Litter thrown forward by a cleaning robot's brush roller lands in this tray, which staff pull out sideways and tip out by hand. Measure from the hood's inner front wall and the top of the ledge on which the tray slides; the ledge is 62 mm deep. The tray enters through an opening in the near cheek, from 0.5 to 96.5 mm behind the wall and up to 70 mm high. The far cheek's inner face is 407 mm from the near cheek's outer face and has a 10 mm magnet 48 mm behind the wall and 36 mm up. The litter comes over a ramp whose top edge is 97 mm behind the wall and 30 mm up. Up to 2 kg of grit, coins and damp waste must stay in while driving. A knob with an M5 thread goes on the near end. 2,000 a year.

Damp grit would wear off a coating and start rust, so the tray is bare stainless steel. Grade 430 is chosen because it is magnetic: its far wall sticks to the magnet, and no latch is needed.

- Sheet of 1 mm is laser cut, folded up and welded at the corners, so fine grit can't leak out.
- The rear wall is 30 mm high and ends level with the ramp's top edge, about 1 mm in front of it. Litter flies over it and can't slide back.
- The front wall is 68 mm high and catches the throw.
- Below the rear lip it holds 406 × 92 × 29 mm, or 1.1 l.
- The near end is a face plate that overlaps the opening by 4 to 6 mm at its sides and top, and closes it against dust. A 5.5 mm hole takes the knob's screw, in line with the magnet, so the pull is straight.
- Square points of 1 mm sheet would cut the hands that tip it out. So the far wall's upper corner over the rear lip and the face plate's two lower corners are rounded to 2 mm, and all edges are deburred.

CAD program (build123d, mm):

```python
"""Tray. Its walls meet at the corners, which are welded shut. All edges are deburred.

The hood's inner front wall lies at y = -202, the ledge's top at z = 30 and the near cheek's outer face at x = 205.
"""

from build123d import *

CUT = Mode.SUBTRACT
SIDES = (1, -1)
PLATE_T = 3
THIN_T = 2
CLEAR = {3: 3.4, 4: 4.5, 5: 5.5, 6: 6.6, 8: 9}
DECK_HALF = 202
HOOD_FLOOR = 28
CHEEK_X = DECK_HALF + PLATE_T
TRAY_Y, TRAY_TOP, TRAY_LIP, TRAY_T, TRAY_KNOB = (-200.5, -106.5), 98, 60, 1, (-154, 66)


def outline(corners):
    """A face from corners (u, v) or (u, v, radius)."""
    with BuildSketch() as sketch:
        with BuildLine():
            Polyline([corner[:2] for corner in corners], close=True)
        make_face()
        for u, v, *radius in corners:
            if radius:
                fillet(sketch.vertices().sort_by_distance((u, v, 0))[0], radius[0])
    face = sketch.face()
    return face if face.normal_at().Z > 0 else -face


def prism(face, plane, start, end):
    """The face laid on the plane and drawn out from start to end."""
    return Solid.extrude(plane.offset(start) * face, plane.z_dir * (end - start))


def slab(x, y, z):
    """A box between pairs of coordinates."""
    return Solid.make_box(*(abs(b - a) for a, b in (x, y, z)), Plane((min(x), min(y), min(z))))


def rod(point, way, d, length):
    return Solid.make_cylinder(d / 2, length, Plane(point, z_dir=way))


X = Vector(1, 0, 0)
Z = Vector(0, 0, 1)
SIDE_VIEW = Plane.YZ
FRONT_VIEW = Plane.XZ


def folded(points, t):
    """The section of a bent strip whose middle runs through the points."""
    points = [Vector(point) for point in points]
    normals = [Z.cross((b - a).normalized()) for a, b in zip(points, points[1:])]
    sides = []
    for side in SIDES:
        corners = []
        for point, before, after in zip(points, [normals[0], *normals], [*normals, normals[-1]]):
            corner, turn = point + (before + after) * (side * t / 2 / (1 + before.dot(after))), before.cross(after).Z
            corners.append((corner.X, corner.Y, *([t if turn * side > 0 else 2 * t] if abs(turn) > 1e-6 else [])))
        sides.append(corners)
    return outline(sides[0] + sides[1][::-1])


def drill(points, way, d, depth):
    add([rod(point, way, d, depth) for point in points], mode=CUT)


t, m, (front, rear), floor = TRAY_T, TRAY_T / 2, TRAY_Y, HOOD_FLOOR + THIN_T
near, far, relief, gap = CHEEK_X + 0.3, -DECK_HALF, 3 * TRAY_T, 0.2
with BuildPart() as tray:
    add(prism(folded([(front + m, TRAY_TOP), (front + m, floor + m), (rear - m, floor + m), (rear - m, TRAY_LIP)], t), SIDE_VIEW, far + relief, near + t - relief))
    add(prism(folded([(far + m, TRAY_TOP), (far + m, floor + m), (near + m, floor + m), (near + m, TRAY_TOP + 8)], t), FRONT_VIEW, -rear + relief, -front - relief))
    add([slab((far + t + gap, near - gap), span, (floor + relief, top)) for span, top in (((front, front + t), TRAY_TOP), ((rear - t, rear), TRAY_LIP))])
    # The free corners are rounded, to spare the hands that tip it out
    add(prism(outline([(front, floor + relief), (rear, floor + relief), (rear, TRAY_TOP, 2), (front, TRAY_TOP)]), SIDE_VIEW, far, far + t))
    add(prism(outline([(front - 6, floor + relief, 2), (rear + 5, floor + relief, 2), (rear + 5, TRAY_TOP + 8, 4), (front - 6, TRAY_TOP + 8, 4)]), SIDE_VIEW, near, near + t))
    drill([(near - 1, *TRAY_KNOB)], X, CLEAR[5], 3)

result = tray.part
```
